A greased ball screw runs along a beam above a laboratory's water channel, and its grease must not reach the water. Please design what catches it.

Take the beam's vertical inner face as y = 0, and the inner end of the left bearing shelf as x = 0. The right shelf starts at x = 1,688. The beam has four M4 threads at x = 68, 588, 1,108 and 1,628; call their height z = 0. The screw is 25 mm thick, with its axis at y = 45, z = 46. Its nut housing travels along it between x = 59 and 1,317, spans y = 5 to 85, and reaches down to z = 16, with 10 mm chamfers along its lower edges. A turning column needs everything beyond y = 150. There is no load except grease and a hand wiping it out. Splashes are common. Two a year.

Grease and splashes call for something that never needs repainting, so the tray is 2 mm stainless 304, laser-cut and folded in one piece, with a flat wall of the same sheet welded into each end. The welds are pickled, so that they don't rust.

It is 1,650 mm long, which fits between the shelves with 23 and 15 mm to spare. Inside, the floor reaches to y = 84. The nut housing's underside ends at y = 75, where its chamfer starts, so drips from screw and housing both land in the tray. The back flange rises to z = 10, 6 mm below the housing. The front lip stands 13 mm above the floor and stays 28 mm below the housing, which leaves room for a cloth.

Four 5.5 mm holes take the M4 screws, with play for the hole spacing over this length. With open ends no pool of water would form, but splash water running out of them would take oil and loose grease along into the channel. So each end has a wall 13 mm high, level with the front lip, and welded tight to floor, back flange and lip. Splash water stays in the tray and is wiped out with the grease. This must be done before the tray is full, at 1,646 x 82 x 13 mm or about 1.75 litres, because oil floats and would be the first to run over the lip.

CAD program (CadQuery, mm):

```python
"""Drip tray. Here x = 0 is the middle of its length, 848 mm from the left shelf; y and z are as in the brief."""

import cadquery as cq

WALL_SCREW_HOLE = 5.5
SHEET_T = 2
TRAY_L = 1650
TRAY_SCREW_X = (-780, -260, 260, 780)
FLOOR_TOP = -25
LIP_TOP = -12
TRAY_SECTION = [  # outline (y, z): the outside from flange to lip, then back along the inside
    (0, 10),
    (0, FLOOR_TOP - SHEET_T),
    (86, FLOOR_TOP - SHEET_T),
    (86, LIP_TOP),
    (86 - SHEET_T, LIP_TOP),
    (86 - SHEET_T, FLOOR_TOP),
    (SHEET_T, FLOOR_TOP),
    (SHEET_T, 10),
]
TRAY_END_W, TRAY_END_H = 82, 13  # from back flange to front lip, and from the floor to the lip's top
WELD = 0.5  # the end walls are drawn this far into floor, flange and lip

# Folded sheet along x; the inside radius is one thickness
tray = (
    cq.Workplane("YZ")
    .workplane(offset=-TRAY_L / 2)
    .polyline(TRAY_SECTION)
    .close()
    .extrude(TRAY_L)
)
tray = tray.edges("|X").filter(lambda e: abs(e.Center().z - FLOOR_TOP) < 0.1).fillet(SHEET_T)
tray = tray.edges("|X and <Z").fillet(2 * SHEET_T)

# keeps oily splash water in the tray
end_walls = (
    cq.Workplane("XY", origin=(0, SHEET_T + TRAY_END_W / 2, LIP_TOP))
    .pushPoints([(s * (TRAY_L - SHEET_T) / 2, 0) for s in (-1, 1)])
    .rect(SHEET_T, TRAY_END_W + 2 * WELD)
    .extrude(-(TRAY_END_H + WELD))
)

screw_holes = (
    cq.Workplane("XZ")
    .pushPoints([(x, 0) for x in TRAY_SCREW_X])
    .circle(WALL_SCREW_HOLE / 2)
    .extrude(-SHEET_T)
)

result = tray.union(end_walls).cut(screw_holes)
```
